To change a sweeper's roller, the user draws a plastic end plate sideways off the machine. Give him something to pull by that he finds without being told.

Datum: floor (z), nose (y), and the plate's outer face, from which distances count outward.
- The plate is 3 mm thick, with two clearance holes for M4 at y 332 and 352, both at z 116; nuts sit behind it.
- A 4 mm dowel at y 336, z 137 stands 2 mm out of the face.
- A box on the plate fills the space below z 106, and the door's edge passes above z 148. Outward there are 50 mm.

The plate sits on a bearing and two dowels and may stick with dirt: allow for a 100 N pull, with gloves. Brushed-up grit and knocks from pallets are normal. We build 3,000 a year.

The 42 mm of height and 50 mm outward take a low bow, 37 mm high and 60 wide. A bar 10 mm high and 6 mm thick runs along the top, its face 40 mm off the plate, on two legs with 50 mm between them. That takes two gloved fingers of about 25 mm each. They go in under the bar, where 27 mm are free above the box, and hook up behind it, where 29 mm are free in front of the foot.

A lower block to pinch would miss the 100 N. Its walls would all run along the pull, so no finger could hook behind anything and only friction would hold. At a coefficient of 0.4, 100 N takes a pinch of 100 / (2 × 0.4) = 125 N; an average hand pinches with 75 to 110 N, which pulls 60 to 88 N, and less with grit.

The bar lies above the screws, so the pull tips the foot about its lower edge: 100 × 31 / 9 = 344 N, or 172 N a screw. Each leg stands 17.5 mm to the side of its screw and bends the foot there with 172 × 17.5 = 3,010 N mm. A foot of 2.5 mm would see 145 MPa and break, as moist glass-filled nylon bears about 100; at 5 mm it sees 47 MPa.

Glass-filled nylon takes the 100 N and the knocks, and moulded in green it shows where to pull. Everything is shaped along one mould direction, with 1 degree of draft (none in the screw holes and their counterbores, which are only 2.5 mm deep, nor on the bar, where the tool parts between rounded edges). The foot is open behind the bar, and through it the tool shapes the bar's back, so it needs no slides.

The foot carries the two screw heads, which lie sunk out of the way on a floor of 2.5 mm. Bar, legs and foot are all about 4 to 6 mm thick, which keeps the walls even. The opening behind the bar also leaves room for the dowel's end.

The part in CadQuery (millimetres):

```python
"""Pull tab. The green tab by which the end plate is drawn off: a bow, behind whose bar the fingers hook.
y and z count as in the brief; x counts from the robot's centre plane, outward is -x, and the plate's outer face lies at x = -229.08."""

import cadquery as cq

CLEAR = {3: 3.4, 4: 4.5, 5: 5.5, 6: 6.6, 8: 9}  # clearance holes, ISO 273 medium
WALL = 3
PLATE = 3.04

FRAME_X = 218  # inner face of the side plates
FRAME_OUT = FRAME_X + PLATE
BUSH_FLANGE = 2  # between a swinging plate and the frame
SWING_X = FRAME_OUT + BUSH_FLANGE
SWING_OUT = SWING_X + PLATE

TAB_SCREWS = [(332, 116), (352, 116)]
END_FACE = -SWING_OUT - WALL  # outer face of the end plate
TAB_Y, TAB_X = 342, END_FACE - 40  # the pull tab's middle and the face of its bar
FOOT_FACE = END_FACE - 5

edge = cq.Sketch().rect(60, 37).vertices().fillet(6)
fingers = (
    cq.Workplane("YZ", origin=(TAB_X, TAB_Y, 116.25))
    .rect(51.4, 32.5)
    .extrude(FOOT_FACE - TAB_X, taper=1)
)
window = (
    cq.Workplane("YZ", origin=(END_FACE, TAB_Y, 140.75))
    .rect(51.4, 18.5)
    .extrude(TAB_X + 2.5 - END_FACE, taper=1)
)
bar = (
    cq.Workplane("XY", origin=(TAB_X + 3, 345, 138))
    .box(6, 90, 10)
    .edges("|Y")
    .fillet(2)
)
# the legs end at the middle of the bar, where the tool parts
front = cq.Workplane("XY", origin=(TAB_X - 1, 305, 100)).box(4, 75, 50, centered=False)

tab = (
    cq.Workplane("YZ", origin=(END_FACE, TAB_Y, 125.5))
    .placeSketch(edge)
    .extrude(TAB_X - END_FACE, taper=1)
    .cut(fingers)
    .cut(window.union(front).cut(bar))  # the window narrows outward: its core leaves through the foot
)

foot = cq.Workplane("YZ", origin=(FOOT_FACE, 0, 0)).pushPoints(TAB_SCREWS)
tab = tab.cut(foot.circle(CLEAR[4] / 2).extrude(END_FACE - FOOT_FACE))
tab = tab.cut(foot.circle(9 / 2).extrude(END_FACE - 2.5 - FOOT_FACE))  # the heads lie sunk in the foot

result = tab
```
